- Job: drives the output wheel of a steering servo, and is itself driven by a larger wheel fixed to it.
- Heights are from its lower end, z 0, on the axis of a fixed hard pin, 2.48 mm thick, on which it turns in grease.
- Output wheel: 33 teeth, module 0.5, shift -0.4, 20° pressure angle, at 11 mm centres, from z 0 to 5.3; the ratio is 3:1.
- Driving wheel: 14.84 mm across, from z 5.5 to 8.8. It is made to suit this part and brings 1.7 N m at stall.
- Another gear turns against the lower end; a shim 4 mm across lies at z 8.9 and must not touch the driving wheel.
- Tooth force at stall: 606 N.
- Yearly need: 1,500.

A 3:1 ratio against 33 teeth gives 11 teeth. So few would be undercut, so I shift them outward by 0.4 module, which matches the wheel's -0.4 and keeps the 11 mm centres.

The 606 N on a 5.3 mm face calls for hard flanks: 16MnCr5, turned, hobbed, case-hardened and ground. The root circle is 4.65 mm, which leaves 1.07 mm of wall round the 2.5 mm bore.

The driving wheel needs a joint that can't slip. I turn the upper 3.4 mm of the teeth down to 6.1 mm and press them into a matching toothed hole. The full teeth below, 6.8 mm across, form the shoulder it seats on at z 5.5. The end stands 0.1 mm above the wheel, so the shim touches only the pinion. A 0.15 mm lead-in starts the press.

CAD program (CadQuery, mm):

```python
"""Third pinion."""

import math
import cadquery as cq

CAP_H = 2
MIDDLE_H = 20.7
THINNING = 0.01  # each tooth is this much thinner, for backlash
MODULE, TEETH, SHIFT, TIP_D = 0.5, 11, 0.4, 6.8
PRESSURE_ANGLE = 20
FACE_1, FACE_2, FACE_3, FACE_4 = 1, 1.5, 3.3, 5.3
GEAR_GAP, THRUST_PROUD = 0.2, 0.1
STUB_D, STUB_LENGTH = 6.1, FACE_3 + THRUST_PROUD
STUB_LEAD_IN = 0.15
MIDDLE_BUSH_BORE = 2.5
FLANGE_T = 0.3
WELL_DEEP = 1.9
Z_MIDDLE = CAP_H
Z_TOP = Z_MIDDLE + MIDDLE_H
Z_DECK = Z_TOP - WELL_DEEP
Z_WHEEL_1 = Z_DECK + FLANGE_T
Z_WHEEL_2 = Z_WHEEL_1 + FACE_1 + GEAR_GAP
Z_OUTPUT = Z_WHEEL_2 + FACE_2 + GEAR_GAP
Z_WHEEL_3 = Z_OUTPUT + FACE_4 + GEAR_GAP
Z_SHIMS = Z_WHEEL_3 + STUB_LENGTH
PINION_3_L = Z_SHIMS - Z_OUTPUT
ROOT_D = MODULE * (TEETH - 2.5 + 2 * SHIFT)


def polar(radius, degrees):
    return radius * math.cos(math.radians(degrees)), radius * math.sin(math.radians(degrees))


def flank(inner_d, outer_d):
    """Radius and half the tooth's angle at the foot, the middle and the end of the involute."""
    pressure = math.radians(PRESSURE_ANGLE)
    base_r = MODULE * TEETH / 2 * math.cos(pressure)
    involute = lambda a: math.tan(a) - a
    at_base = (math.pi / 2 + 2 * SHIFT * math.tan(pressure) - THINNING / MODULE) / TEETH + involute(pressure)
    return [(r, math.degrees(at_base - involute(math.acos(min(1, base_r / r)))))
            for r in (inner_d / 2, (inner_d + outer_d) / 4, outer_d / 2)]


def toothed():
    """Involute teeth with round roots, the first one on +x."""
    side, pitch = flank(ROOT_D + MODULE, TIP_D), 360 / TEETH
    (foot_r, foot), (middle_r, middle), (tip_r, tip) = side
    outline = cq.Workplane("XY").moveTo(*polar(foot_r, -foot))
    for k in range(TEETH):
        at = k * pitch
        outline = (
            outline
            .threePointArc(polar(middle_r, at - middle), polar(tip_r, at - tip))
            .threePointArc(polar(tip_r, at), polar(tip_r, at + tip))
            .threePointArc(polar(middle_r, at + middle), polar(foot_r, at + foot))
            .threePointArc(polar(ROOT_D / 2, at + pitch / 2), polar(foot_r, at + pitch - foot))
        )
    return outline.close()


# The stub: teeth turned down, with a lead-in
turned_off = (
    cq.Workplane("XZ")
    .polyline([
        (STUB_D / 2 - STUB_LEAD_IN, PINION_3_L),
        (TIP_D, PINION_3_L),
        (TIP_D, PINION_3_L - STUB_LENGTH),
        (STUB_D / 2, PINION_3_L - STUB_LENGTH),
        (STUB_D / 2, PINION_3_L - STUB_LEAD_IN),
    ])
    .close()
    .revolve(360, (0, 0), (0, 1))
)

result = (
    toothed()
    .extrude(PINION_3_L)
    .cut(turned_off)
    .faces("<Z")
    .workplane(origin=(0, 0, 0))
    .hole(MIDDLE_BUSH_BORE)
)
```
